This is the right hind leg of a hopping toy kangaroo, with its foot. Its lower pivot rides on a crank pin that circles at 5 mm radius, 525 times a minute. A wire rod guides its top.

Take the crank pin's axis as datum, with depths outward from the toy's middle. The pin is a 4 mm sleeve from 26.5 to 37.5 mm. The leg turns on it by a separate pivot plate, 20 x 8.6 mm, which lies on the leg's outer face at 32 mm. That plate has a 6.2 mm spigot, 1.2 mm long, and two 2 mm tapping screws 6 mm to each side.

The rod's headed pin sits 42 mm above the datum. Its shoulder bears at 28.5 mm, its 3.4 mm shank goes on outward, and its barbs catch 6.5 mm further out, springing to 4.2 mm across.

The toe should touch the floor about 41 mm in front and 21 mm below. A landing puts 14 N there. 30,000 a year.

Leg and foot are one ABS moulding, so the landing crosses no joint. The upright is 20 mm wide and 3 mm thick. The foot is 55 mm long and stands 1.5 mm further out.

The foot has a 2.4 mm rim round two panels, which are sunk 0.7 mm from both faces and leave 1.6 mm. At the front panel's rear edge it is 11.3 mm deep. Counting only the thin web, the landing gives 14 x 30 / 34 = 12 MPa, against about 40 for ABS.

At the crank pin the leg's own hole is 4.4 mm, so only the pivot plate bears on the sleeve. A recess centres the plate's spigot. Bosses on the inner face lengthen the pilots for its two screws.

The rod's pin passes through a tall boss at the top. The 3.5 mm hole is 6.5 mm long and then opens to 4.3 mm, so the barbs spring out inside the boss, where they are protected.

The part in FreeCAD (millimetres):

```python
"""Hind leg right."""

import FreeCAD as App
import Part
from FreeCAD import Vector
from math import radians, sin, tan

LEFT, RIGHT = -1, 1
SIDES = (LEFT, RIGHT)
DRAFT = 1
SEAT_DRAFT = 0.6
THICK = 3  # upright and foot
EDGE_R = 0.5
LEAD_IN = 0.3
SNAP_PLAY = 0.1
BARB = 0.4
FLOAT = 0.2  # end float and running play
PILOT_2 = 1.6
SINK_2 = 4.2
BOSS_D = 6.4
ROD_D = 1.2
ROD_Y = 27.7
JOURNAL_LONG = ROD_D + 2 * FLOAT
PIN_D = 3.4
PIN_GRIP = 6.5
LEG_Y, LEG_WIDE, LEG_PIVOTS, LEG_TOP, LEG_CORNER_R = 29, 20, 42, 47, 3
LEG_BOSS, LEG_INNER_BOSS_D = 4.5, 7.6
SOLE_HEEL, SOLE_TOE, INSTEP_HEEL, INSTEP_TOE, TOE_X = -20.3, -21.4, -5.8, -15.3, -45
TOE_R, TOE_TOP_R, HEEL_R = 4, 1.6, 1.8
FOOT_RIM, FOOT_PANEL_DEEP, FOOT_RIB_X = 2.4, 0.7, -9
JOGGLE, JOGGLE_HIGH = 1.5, 2  # the foot is moulded in one with the upright, and stands this far further out
HEEL_STUDS, STUD_D = ((-5.7, -16.5), (5.7, -16.5)), 3.2
EJECTOR_MARKS, MARK_D, MARK_DEEP = ((-22, -16.3), (4.8, -13.6)), 2.6, 0.1
PIVOT_SCREW_X = 6
PIVOT_PILOT_D, PIVOT_PILOT = 6.2, 1.2  # spigot into the leg
SLEEVE_D = 4
CRANK_Y = 19.5
CRANK_THICK = 2
CRANK_BOSS = 5
CRANK_FACE_Y = CRANK_Y + CRANK_THICK + CRANK_BOSS


def slope(high, angle=DRAFT):
    return abs(high) * tan(radians(angle))


SOLE_RISE = (SOLE_HEEL - SOLE_TOE) / (LEG_WIDE / 2 - TOE_X)
O = [(0, 0)]


def post(places, d, z0, z1, taper=DRAFT):
    """Round bosses or cored pockets, d across at z0 and narrowing toward z1."""
    high = abs(z1 - z0)
    way = Vector(0, 0, 1 if z1 > z0 else -1)
    if taper:
        return [Part.makeCone(d / 2, d / 2 - slope(high, taper), high, Vector(x, y, z0), way) for x, y in places]
    return [Part.makeCylinder(d / 2, high, Vector(x, y, z0), way) for x, y in places]


def bore(places, d, z0, z1):
    """Straight pin holes."""
    return post(places, d, z0, z1, 0)


def deep_bore(places, d, z0, z1):
    """Holes on long core pins, which narrow from z0 to z1 and are d across at half depth."""
    return post(places, d + slope(z1 - z0, SEAT_DRAFT), z0, z1, SEAT_DRAFT)


def lead_in(places, d, z, way):
    """Chamfers at the mouths of holes that run from z up (1) or down (-1)."""
    return post(places, d + 2 * LEAD_IN, z, z + way * 1.5 * LEAD_IN, 45)


def outline(corners, z=0, inset=0):
    """A polygon through (x, y) or (x, y, corner radius)."""
    points = [Vector(c[0], c[1], z) for c in corners]
    count = len(points)
    starts, mids, ends = [], [], []
    for i, p in enumerate(points):
        r = corners[i][2] if len(corners[i]) == 3 else 0
        back = (points[i - 1] - p).normalize()
        on = (points[(i + 1) % count] - p).normalize()
        half = back.getAngle(on) / 2
        inward = (back + on).normalize()
        if r:
            centre = p + inward * (r / sin(half))
            reach, scale = r / tan(half), (r - inset) / r
            starts.append(centre + (p + back * reach - centre) * scale)
            mids.append(centre - inward * (r - inset))
            ends.append(centre + (p + on * reach - centre) * scale)
        else:
            corner = p + inward * (inset / sin(half))
            starts.append(corner)
            mids.append(None)
            ends.append(corner)
    edges = []
    for i in range(count):
        if mids[i] is not None:
            edges.append(Part.Arc(starts[i], mids[i], ends[i]).toShape())
        edges.append(Part.LineSegment(ends[i], starts[(i + 1) % count]).toShape())
    return Part.Wire(edges)


def drafted(corners, z0, z1):
    """A block to size at z0 and narrowing toward z1."""
    return Part.makeLoft([outline(corners, z0), outline(corners, z1, slope(z1 - z0))], True, True)


def pad(x0, x1, y0, y1, z0, z1):
    """A rib, block or pocket, to size at z0 and narrowing toward z1."""
    return drafted([(x0, y0), (x1, y0), (x1, y1), (x0, y1)], z0, z1)


def top_edges(piece):
    return max(piece.Faces, key=lambda face: face.CenterOfMass.z).OuterWire.Edges


PIN_SEAT = ROD_Y + JOURNAL_LONG / 2 - LEG_Y


def instep(x):
    return INSTEP_HEEL + (INSTEP_TOE - INSTEP_HEEL) * (LEG_WIDE / 2 - x) / (LEG_WIDE / 2 - TOE_X)


def sole(x):
    return SOLE_TOE + SOLE_RISE * (x - TOE_X)


def foot():
    """The foot in the leg's coordinates: a rim and a rib round two thin panels."""
    heel, face = LEG_WIDE / 2, JOGGLE + THICK
    panels = ((TOE_X + TOE_R, FOOT_RIB_X - FOOT_RIM / 2 - 0.5), (FOOT_RIB_X + FOOT_RIM / 2, heel - FOOT_RIM))
    corners = [(heel, INSTEP_HEEL, 0.8), (TOE_X, INSTEP_TOE, TOE_TOP_R), (TOE_X, SOLE_TOE, TOE_R), (heel, SOLE_HEEL, HEEL_R)]
    shape = drafted(corners, JOGGLE, face)
    shape = shape.makeFillet(EDGE_R, top_edges(shape))
    for x0, x1 in panels:
        panel = [(x0, instep(x0) - FOOT_RIM, 0.4), (x0, sole(x0) + FOOT_RIM, 0.4), (x1, sole(x1) + FOOT_RIM, 0.4), (x1, instep(x1) - FOOT_RIM, 0.4)]
        for z, way in ((JOGGLE, 1), (face, -1)):
            shape = shape.cut(Part.Face(outline(panel, z)).extrude(Vector(0, 0, way * FOOT_PANEL_DEEP)))
    shape = shape.fuse(post(HEEL_STUDS, STUD_D, face - FOOT_PANEL_DEEP, face + 0.3)).removeSplitter()
    return shape.cut(bore(EJECTOR_MARKS, MARK_D, face - FOOT_PANEL_DEEP, face - FOOT_PANEL_DEEP - MARK_DEEP))


def make_hind_leg_left():
    """Origin at the crank pin on the inner face, y up the leg, z outward."""
    half, top = LEG_WIDE / 2, [(0, LEG_PIVOTS)]
    screws = [(side * PIVOT_SCREW_X, 0) for side in SIDES]
    inner = CRANK_FACE_Y + 2 * FLOAT - LEG_Y
    ankle = [(x, instep(x) - JOGGLE_HIGH) for x in (-half, half)]
    leg = drafted([(half, LEG_TOP, LEG_CORNER_R), (-half, LEG_TOP, LEG_CORNER_R), *ankle], 0, THICK)
    leg = leg.makeFillet(EDGE_R, top_edges(leg))
    leg = leg.fuse(foot()).removeSplitter()
    # seat of the rod pin, with room for its barbs
    leg = leg.fuse(post(top, BOSS_D, THICK, THICK + LEG_BOSS)).removeSplitter()
    leg = leg.makeFillet(0.3, top_edges(leg))
    leg = leg.fuse(post(top, BOSS_D, 0, PIN_SEAT)).removeSplitter()
    leg = leg.cut(deep_bore(top, PIN_D + SNAP_PLAY, PIN_SEAT, PIN_SEAT + PIN_GRIP))
    leg = leg.cut(lead_in(top, PIN_D + SNAP_PLAY, PIN_SEAT, 1))
    leg = leg.cut(bore(top, PIN_D + 2 * BARB + SNAP_PLAY, PIN_SEAT + PIN_GRIP, THICK + LEG_BOSS))
    # seat of the pivot plate
    leg = leg.fuse(post(O, LEG_INNER_BOSS_D, 0, inner))
    leg = leg.fuse(post(screws, SINK_2 - FLOAT, 0, inner + 0.4))
    leg = leg.fuse(pad(-PIVOT_SCREW_X, PIVOT_SCREW_X, -1, 1, 0, inner + 0.4)).removeSplitter()
    leg = leg.cut(bore(O, SLEEVE_D + 2 * FLOAT, inner, THICK))
    leg = leg.cut(bore(O, PIVOT_PILOT_D + FLOAT, THICK - PIVOT_PILOT - FLOAT, THICK))
    leg = leg.cut(lead_in(O, PIVOT_PILOT_D + FLOAT, THICK, -1))
    leg = leg.cut(bore(screws, PILOT_2, inner, THICK))
    return leg.removeSplitter()


def make_hind_leg_right():
    return make_hind_leg_left().mirror(Vector(0, 0, 0), Vector(1, 0, 0))


result = make_hind_leg_right()
Part.show(result)
```
